When the transfer switch breaks 160 A, hot arc gas leaves its base beside the cable terminals. I want a tray that leads each pole's gas away separately, keeps it off earthed screws, and closes the back of the terminal guard.

Measure from the mounting plate's face (z 0), the middle of the row and the switch's centre line. The base's end wall stands at y 62. Its gas outlets are 14 wide, from z 11.5 to 18, at x ±15, ±41, ±67 and ±93. Earthed screws at x ±80, y 70 have heads up to z 10.2, between gussets 11 high.

The guard's outer walls, 216 apart outside and ending at y 120, come down to z 20; its barriers, midway between the poles, to z 31.5, but these reach only from y 62.3 to 74.3. Beyond them, at the switch's load end, copper links cross from z 47.5 up. Cables pass above z 20. The plate has M6 threads at x ±80, y 128. Other parts begin at x ±108.8.

Yearly need: 6,000. Dry plant room, 40 °C.

Gas from one pole must meet neither the next pole nor earthed metal. The tray is therefore eight chutes over one unbroken floor, injection moulded in flame-retardant polycarbonate.

The floor lies from z 11.5 to 13.5. It passes 0.5 over the gussets and 1.3 over the screw heads, which stay in a separate room beneath it. At each outlet a tongue of the floor, 11.4 wide, reaches 4.85 into the base, so gas can hardly slip under the joint. Above the tongue 4.5 of the outlet's height stays open.

Barriers part the chutes. Up to y 75 they rise to z 31.2, just under the guard's own, and are 1.6 thick at the top. Where they meet the base they widen into cheeks of 11, which cover most of the wall between neighbouring outlets, 12 wide or 16 in the middle.

Past y 74.3 the guard has no barriers of its own, and gas would spill over z 31.2 into the next chute. From y 75 on the tray's barriers therefore rise 14.8 higher, to z 46, and taper to 1.3 there. That is 1.5 under the copper links. Some gas can still pass over z 46, through the slit between the guard's barriers and these, and through one of 1.4 between these and the guard's outer wall; a breaking test must show that it does no harm.

The outer rim stops at z 19.7, so the guard's walls stand over it with a gap of 0.3. Two ears carry the fixing screws at y 128, outside the end wall and out of the gas.

The model, in FreeCAD:

```python
"""Terminal tray. Closes a shroud's back and gives each pole's arc gas a chute of its own. A tongue of its unbroken floor lies in each duct's outlet,
the barriers' cheeks lie against the wall between the outlets, and every earthed screw stays outside"""

import math

import FreeCAD as App
import Part
from FreeCAD import Vector

BOTH = (1, -1)
CLEAR = {3: 3.4, 4: 4.5, 6: 6.6}  # holes of ISO 273
WALL, RIB, CORNER_R, FLOOR_R, ROOT_R = 2, 1.6, 1, 0.5, 0.5  # of the mouldings
DRAFT = 0.5
SKIN_DRAFT = 1
SHUT_DRAFT = 3
LEFT = -166
SPLIT = 50
HALF = 62  # half the height of base and bodies
LID_TOP = 62
PITCH = 26
BODY_W = (SPLIT - LEFT) / 2
POWER_X = (LEFT + SPLIT) / 2
BODY_X = (POWER_X - BODY_W / 2, POWER_X + BODY_W / 2)  # switch I, switch II
POLES = [(k - 1.5) * PITCH for k in range(4)]
BLADE_LEVEL = 33.5
SHROUD_TO = 120
SHROUD_DEEP = 42
SHROUD_POLES = [body - POWER_X + x for body in BODY_X for x in POLES]
BARRIER_FOOT = BLADE_LEVEL - 2
OUTER_BOSS_X = BODY_W / 2 + PITCH
BARRIERS = [(a + b) / 2 for a, b in zip(SHROUD_POLES, SHROUD_POLES[1:])]
TRAY_RIM, TRAY_BARRIER, TRAY_FLOOR = LID_TOP - SHROUD_DEEP - 0.3, BARRIER_FOOT - 0.3, 11.5  # levels; the floor passes over the base's ears and screws
TRAY_START, TRAY_CHEEK_W, TRAY_TONGUE = HALF + 0.15, 11, (11.4, 5)
TRAY_SCREWS, TRAY_EAR_W, TRAY_EAR_T = [(s * OUTER_BOSS_X, SHROUD_TO + 8) for s in BOTH], 15, 2.5
TRAY_HIGH_START, TRAY_HIGH = 75, 46  # past the shroud's own barriers; the level is 1.5 under the bridging links


def rect(x0, x1, y0, y1, r=0):
    """The corners of a rectangle between its edges."""
    return [(x0, y0, r), (x1, y0, r), (x1, y1, r), (x0, y1, r)]


def outline(corners, z=0, inset=0):
    """A wire round square corners (x, y, r), counter-clockwise, moved inward by the inset."""
    points = [Vector(x, y, z) for x, y, _ in corners]
    bends = []
    for i, p in enumerate(points):
        u = (p - points[i - 1]).normalize()
        v = (points[(i + 1) % len(points)] - p).normalize()
        r = corners[i][2]
        if r:
            r -= inset * u.cross(v).z  # a hollow corner grows
        p = p + Vector(0, 0, 1).cross(u + v) * inset
        bends.append((p - u * r, p + (v - u) * (r * (1 - math.sqrt(0.5))), p + v * r))
    edges = []
    for (a, middle, b), (c, _, _) in zip(bends, bends[1:] + bends[:1]):
        if (b - a).Length > 1e-6:
            edges.append(Part.Arc(a, middle, b).toShape())
        edges.append(Part.LineSegment(b, c).toShape())
    return Part.Wire(edges)


def pad(corners, start, end, draft=0, r=0):
    """A solid from one height to another; with draft it narrows on the way, and r rounds its end."""
    inset = abs(end - start) * math.tan(math.radians(draft))
    prism = Part.makeLoft([outline(corners, start), outline(corners, end, inset)], True, True)
    if r:
        prism = prism.makeFillet(r, [e for e in prism.Edges if abs(e.CenterOfMass.z - end) < 0.001])
    return prism


def ear_outline(x, y, z, inset=0):
    """An ear round a screw, reaching into the tray's wall."""
    w = TRAY_EAR_W / 2 - inset
    root = 2 * SHROUD_TO - y
    a, b = Vector(x + w, y, z), Vector(x - w, y, z)
    sides = Part.makePolygon([b, Vector(x - w, root, z), Vector(x + w, root, z), a])
    return Part.Wire([Part.Arc(a, Vector(x, y + w, z), b).toShape()] + sides.Edges)


def tray_underside():
    """The room behind the tray's floor, open toward the base."""
    return pad(rect(WALL - BODY_W, BODY_W - WALL, 0, SHROUD_TO - WALL, RIB), 0, TRAY_FLOOR, SHUT_DRAFT, FLOOR_R)


def chute(a, b):
    """The room between two barriers; None stands for the tray's own side wall."""
    side, back, step, r = BODY_W - WALL, SHROUD_TO - WALL, TRAY_START + WALL, CORNER_R - 0.1
    if a is None:
        left = [(-side, back, CORNER_R), (-side, 0, CORNER_R)]
    else:
        rib, cheek = a + RIB / 2, a + TRAY_CHEEK_W / 2
        left = [(rib, back, r), (rib, step, r), (cheek, step, r), (cheek, 0, r)]
    if b is None:
        right = [(side, 0, CORNER_R), (side, back, CORNER_R)]
    else:
        rib, cheek = b - RIB / 2, b - TRAY_CHEEK_W / 2
        right = [(cheek, 0, r), (cheek, step, r), (rib, step, r), (rib, back, r)]
    return pad(left + right, TRAY_BARRIER, floor, DRAFT, FLOOR_R)


floor = TRAY_FLOOR + WALL

tray = pad([(-BODY_W, TRAY_START, ROOT_R), (BODY_W, TRAY_START, ROOT_R), (BODY_W, SHROUD_TO, WALL + CORNER_R), (-BODY_W, SHROUD_TO, WALL + CORNER_R)], 0, TRAY_BARRIER, DRAFT)
ear_inset = TRAY_EAR_T * math.tan(math.radians(DRAFT))
for x, y in TRAY_SCREWS:
    tray = tray.fuse(Part.makeLoft([ear_outline(x, y, 0), ear_outline(x, y, TRAY_EAR_T, ear_inset)], True, True))
tray = tray.removeSplitter()

# the roots of the ears, on the wall
roots = [e for e in tray.Edges if abs(e.CenterOfMass.y - SHROUD_TO) < 0.1 and 1 < e.CenterOfMass.z < TRAY_EAR_T + 0.1]
tray = tray.makeFillet(ROOT_R, roots)

tray = tray.cut(tray_underside())
for a, b in zip([None] + BARRIERS, BARRIERS + [None]):
    tray = tray.cut(chute(a, b))

# the shroud's walls stand over the rim
rim = Part.makeBox(3 * BODY_W, 3 * SHROUD_TO, TRAY_BARRIER - TRAY_RIM, Vector(-1.5 * BODY_W, -1.5 * SHROUD_TO, TRAY_RIM))
rim_x, rim_y = BODY_W - 2 * WALL, SHROUD_TO - WALL - 1.5
rim = rim.cut(pad(rect(-rim_x, rim_x, -rim_y, rim_y), TRAY_BARRIER, TRAY_RIM, -DRAFT))
tray = tray.cut(rim)

# past the shroud's own barriers the tray's rise higher, with the same draft
for x in BARRIERS:
    tray = tray.fuse(pad(rect(x - RIB / 2, x + RIB / 2, TRAY_HIGH_START, rim_y), TRAY_BARRIER, TRAY_HIGH, DRAFT))

tongue_w, tongue_l = TRAY_TONGUE
for x in SHROUD_POLES:
    tongue = rect(x - tongue_w / 2, x + tongue_w / 2, TRAY_START - tongue_l, TRAY_START + tongue_l, CORNER_R)
    tray = tray.fuse(pad(tongue, TRAY_FLOOR, floor, SKIN_DRAFT))
tray = tray.removeSplitter()

for x, y in TRAY_SCREWS:
    tray = tray.cut(Part.makeCylinder(CLEAR[6] / 2, TRAY_EAR_T, Vector(x, y, 0)))

result = tray.removeSplitter()
Part.show(result)
```
